This part carries a 20 kg car battery, case 242 × 175 mm, on a flat support in a wet engine bay, and must shed water and acid through the support's open middle. From that middle (x right, y back, z up, in mm), M8 bolts with 20 mm washers, 7.3 high together, stand at (-149.5, 30), (120.5, 67.5), (136.5, -12) and (-133.5, -65.5); the last scatters 5 either way, 10° off y, its back end leaning left. A 33 wide steel bracket centred on x = 3 is welded on: its faces meet at y = 92, z = 8.5, one running 65 forward, the other 21 up, leaning back 1.5°. It pulls up with 830 N while the battery presses down with 1,660 N. Room is 370 × 224, centred, less a back left corner of 80 × 75. We need 2,000 a year, with one simple forming tool.

One draw in 1.5 mm DC01 gives a seamless pan, so acid finds no joint to leak through, and 2,000 a year pays for its single tool. Two pads are pressed up by 8.5 mm, which brings the back one's underside onto the bracket's forward face. The same rise lifts the case 1.2 mm clear of the bolt heads. The pads run out into the long walls, which leave a flat seat 175.2 mm wide.

The back pad stops short of the bolt at x = 120.5. The back left corner is clipped by 57 × 53 mm to miss the cut-off corner of the room. A channel between the pads leads water to an 11.5 mm drain.

Three 11.5 mm holes and a 22 mm slot take the bolts. The back wall, 28 mm high and leaning 1.5°, matches the bracket's upright face and stiffens the pan against its pull. For the draw, all walls open upward, the pad flanks slope, and inside radii are 3 mm or more.

CAD program (CadQuery, mm):

```python
"""Pan."""

import math

import cadquery as cq

PAN_T = 1.5
LENGTH, WIDTH = 334, 185                    # over the walls, at full height; the flat seat between them is 175 wide
HEIGHT = 28                                 # the back wall is the beam that takes the clamp rod's pull
CLIP_X, CLIP_Y = 57, 53                     # clipped corner
FLARES = (1.5, 24, 1.5, 5, 2)               # degrees: front, right, back, diagonal and left wall
RAMP_RUN, RAMP_RISE = 9, 4.5                # from the floor up to the front wall
CORNER_R = 4 * PAN_T                        # inside, between the walls; eased for one draw
FLOOR_R, BLEND_R = 3 * PAN_T, 2 * PAN_T     # inside radii round the floor and round the pads
DIP_LEFT, DIP_RIGHT = -115, 97              # beyond these the rim is lower round both ends
DIP, DIP_RUN = 3, 12
PAD_H = 8.5                                 # keeps the battery above the bolt heads
PAD_FLANK, PAD_CORNER_R = 50, 16
PAD_LEFT, BACK_PAD_RIGHT, FRONT_PAD_RIGHT = -121, 105, 126    # at the foot of the flanks
CHANNEL_W = 28
HOLE_D = 11.5                               # room to align on M8 bolts ISO 4017 with washers 8.4 x 20 x 2
BOLT_HOLES = [(-149.5, 30), (120.5, 67.5), (136.5, -12)]
DRAIN_HOLE = (2, 0)
SLOT_AT, SLOT_L, SLOT_ANGLE = (-133.5, -65.5), 22, 100
WALL_HOLE_D, WALL_HOLE_ALONG, WALL_HOLE_DOWN = 6.5, 12.5, 11.5    # from the diagonal wall's left end at full height
RIM = [(-LENGTH / 2, -WIDTH / 2), (LENGTH / 2, -WIDTH / 2), (LENGTH / 2, WIDTH / 2),
       (CLIP_X - LENGTH / 2, WIDTH / 2), (-LENGTH / 2, WIDTH / 2 - CLIP_Y)]
WALLS = [cq.Plane((b[0], b[1], HEIGHT), (b[0] - a[0], b[1] - a[1], 0), (0, 0, 1)).rotated((90 + flare, 0, 0))
         for a, b, flare in zip(RIM, RIM[1:] + RIM[:1], FLARES)]


def pan_form(top):
    """The solid that the pan's outside encloses, with its walls carried up to the height top."""
    pads = cq.Workplane()  # each runs out through its long wall
    for side, right in ((1, BACK_PAD_RIGHT), (-1, FRONT_PAD_RIGHT)):
        outline = cq.Sketch().rect(right - PAD_LEFT, WIDTH).vertices().fillet(PAD_CORNER_R)
        pad = (
            cq.Workplane("XY", origin=((PAD_LEFT + right) / 2, side * (CHANNEL_W + WIDTH) / 2, 0))
            .placeSketch(outline)
            .extrude(PAD_H, taper=PAD_FLANK)
            .faces(">Z").edges().fillet(BLEND_R)
        )
        pads = pads.union(pad)

    # Basin: five flared walls, the front ramp, radii up the corners and round the floor
    basin = cq.Workplane().box(2 * LENGTH, 2 * WIDTH, top, centered=(True, True, False))
    for wall in WALLS:
        basin = basin.cut(cq.Workplane(wall).rect(4 * LENGTH, 4 * LENGTH).extrude(LENGTH))
    flare = math.radians(FLARES[0])
    front = HEIGHT * math.tan(flare) - WIDTH / 2    # foot of the front wall
    ramp = (
        cq.Workplane("YZ")
        .moveTo(front + RAMP_RUN, 0)
        .line(-2 * (RAMP_RUN + RAMP_RISE * math.sin(flare)), 2 * RAMP_RISE * math.cos(flare))
        .vLineTo(0)
        .close()
        .extrude(LENGTH, both=True)
    )
    basin = (
        basin.cut(ramp)
        .edges().filter(lambda edge: abs(edge.tangentAt(0).z) > 0.8).fillet(CORNER_R + PAN_T)
        .edges().filter(lambda edge: edge.Center().z < PAD_H).fillet(FLOOR_R + PAN_T)
    )

    # Pads pressed up from below, blended into floor and walls
    skin = basin.shells().val()

    def around_pad(edge):
        """Whether the edge is where a pad meets the basin's floor or walls."""
        middle = cq.Vertex.makeVertex(*edge.positionAt(0.5).toTuple())
        return skin.distance(middle) < 0.01 and pads.val().distance(middle) < 0.01

    return basin.cut(pads).edges().filter(around_pad).fillet(BLEND_R + PAN_T)


form = pan_form(HEIGHT)
pan = form.solids().faces(">Z").shell(-PAN_T)

# Lower rim at both ends
for way, start in ((-1, DIP_LEFT), (1, DIP_RIGHT)):
    pan = pan.cut(
        cq.Workplane("XZ")
        .polyline([(start, HEIGHT), (start + way * DIP_RUN, HEIGHT - DIP), (way * LENGTH, HEIGHT - DIP),
                   (way * LENGTH, HEIGHT)])
        .close()
        .extrude(WIDTH, both=True)
    )

# Bolt holes, drain and slot
pan = pan.cut(cq.Workplane().pushPoints(BOLT_HOLES + [DRAIN_HOLE]).circle(HOLE_D / 2).extrude(PAD_H))
pan = pan.cut(cq.Workplane().pushPoints([SLOT_AT]).slot2D(SLOT_L, HOLE_D, SLOT_ANGLE).extrude(PAD_H))

# Hole in the diagonal wall
pan = pan.cut(
    cq.Workplane(WALLS[3])
    .center(-WALL_HOLE_ALONG, -WALL_HOLE_DOWN)
    .circle(WALL_HOLE_D / 2)
    .extrude(2 * PAN_T, both=True)
)

result = pan
```
